The front of our transport robot carries a nose bracket with the dock contacts. When the robot drives into its dock, up to 1,150 N pushes back 55 mm above the middle of the floor plate. Two keels, one each side, must take that moment back into the frame's spine.

Heights are from the floor, lengths ahead of the wheel axle:
- Floor plate: top at 31 mm.
- Cross rib: front face at 104 mm, 132 mm high. Behind it, a 10 mm spine plate stands 39 to 49 mm from the centreline.
- Nose bracket: its foot begins at 309 mm.
- Above: a crank hub of 25 mm radius turns about an axis at 180 mm, 100 mm up.
- Beside: a converter case reaches 37 mm from the centreline.

The welded frame is painted and works in dry halls. We need 400 a year.

The moment is 1,150 × 55 = 63 Nm, or 32 Nm for each keel. A plate on edge suits that, and 10 mm S235 continues the spine plate in line through the rib. It is a flat laser-cut blank, welded to floor plate and rib, with no bends or holes. The converter case leaves only 2 mm at the keel's inner face, too little for a weld bead, so beside the case the keel is welded to the floor plate on its outer face only.

The crank hub's lowest point is 75 mm up, so the keel stops at 68 mm and leaves 7 mm. That gives a root 37 mm high against the rib. The full height runs forward to the crank's axis, then slopes down to 15 mm at the front end, 305 mm ahead of the axle and 4 mm short of the bracket's foot.

Even at that low end, without help from the floor plate, the stress is 32,000 / (10 × 15² / 6) = 85 MPa, well under the steel's 235 MPa.

CAD program (OpenSCAD, mm):

```openscad
// Keel, drawn lying flat: x runs rearward from the wheel axle, so lengths ahead of it are negative, and y is the height from the floor.

$fn = 96;

SKIRT_Z = 26;
BASE_T = 5;
FLOOR_Z = SKIRT_Z + BASE_T;
RIB_Y = 100;
RIB_T = 8;
SPINE_T = 10;
KEEL_Y = -305;
KEEL_Z = 68;
SHAFT_YS = [-180, 200];

root = -RIB_Y - RIB_T / 2;

// carries the nose back into the spine
module keel() {
    linear_extrude(height = SPINE_T)
        polygon([
            [KEEL_Y, FLOOR_Z],
            [root, FLOOR_Z],
            [root, KEEL_Z],
            [SHAFT_YS[0], KEEL_Z],
            [KEEL_Y, FLOOR_Z + 15]
        ]);
}

keel();
```
